Six screws need a common anchor in the middle of a speed-solving puzzle cube, and this part is it. Datum: the cube's centre.

The screws lie along ±X, ±Y and ±Z. Each is M3 x 0.5 with a thread-forming end, 20 mm long, threaded for 8 mm from the tip and plain 3 mm shank above. Set for use, its tip is 3.3 mm from the centre. At assembly it is first run 0.7 mm deeper.

A turning centre piece rides on each screw. Its inner end, 6 mm across, can come in to 11.0 mm from the centre and must never touch this part.

Each screw carries up to 6 N all the time, and three neighbouring ones about 29 N each when a corner is tugged. The screws must stay square to each other and keep their setting through many thousands of turns. Indoor use, with silicone lubricant. We need 200,000 a year.

The screws cut no thread, so the material has to stretch round them and keep its grip. PA6 does that; ABS tends to craze under such a lasting stretch. It also saves six inserts.

I draw a 9.5 mm ball with six arms, 6 mm across at their ends, which stop 10.8 mm out, short of the centre pieces. Each pilot hole is 2.5 mm where the thread starts, with 1.8 mm of wall round it. The thread grips about 6 mm, so 29 N over π × 3 × 6 = 57 mm² is only 0.5 MPa.

When a screw is run 0.7 mm deeper, its plain shank starts 10.6 mm from the centre, inside the arm. A counterbore of 3.2 mm, 1 mm deep, clears it, and its coned floor leads the screw in. The pilot ends 1.6 mm from the centre, 1 mm below the deepest tip.

It is injection moulded, parted through the four level arms, with side pins for their holes. The arms have 1° of draft.

The part in CadQuery (millimetres):

```python
"""Core."""

from math import radians, tan
import cadquery as cq

DRAFT = 0.5  # degrees, on the pilot holes, which narrow toward the centre
HUB_D, ARM_D, ARM_END, ARM_DRAFT = 9.5, 6, 10.8, 1
PILOT_D, PILOT_END = 2.5, 1.6
RELIEF_D, RELIEF_L = 3.2, 1  # takes the screw's plain shank when it is run 0.7 mm deeper at assembly
X, Y = (1, 0, 0), (0, 1, 0)
FACES = {"White": (X, 0), "Yellow": (X, 180), "Red": (X, 90), "Orange": (X, -90), "Blue": (Y, 90), "Green": (Y, -90)}


def slope(angle):
    return tan(radians(angle))


def turned(points):
    """Revolves a profile of (radius, height) points about the Z axis."""
    return cq.Workplane("XZ").polyline(points).close().revolve(360, (0, 0), (0, 1))


length = ARM_END - PILOT_END
arm = turned([(0, PILOT_END), (ARM_D / 2 + length * slope(ARM_DRAFT), PILOT_END), (ARM_D / 2, ARM_END), (0, ARM_END)])
# Pilot holes, in which the screws form tight threads and so stay set
pilot = turned([(0, PILOT_END), (PILOT_D / 2 - length * slope(DRAFT), PILOT_END), (PILOT_D / 2, ARM_END), (0, ARM_END)])
# Counterbores for the plain shanks, whose coned floors lead the screws in
floor = ARM_END - RELIEF_L
relief = turned([(0, floor - RELIEF_D / 2), (RELIEF_D / 2, floor), (RELIEF_D / 2, ARM_END), (0, ARM_END)])

result = cq.Workplane("XY").sphere(HUB_D / 2)
for axis, angle in FACES.values():
    result = result.union(arm.rotate((0, 0, 0), axis, angle))
for axis, angle in FACES.values():
    result = result.cut(pilot.rotate((0, 0, 0), axis, angle)).cut(relief.rotate((0, 0, 0), axis, angle))
```
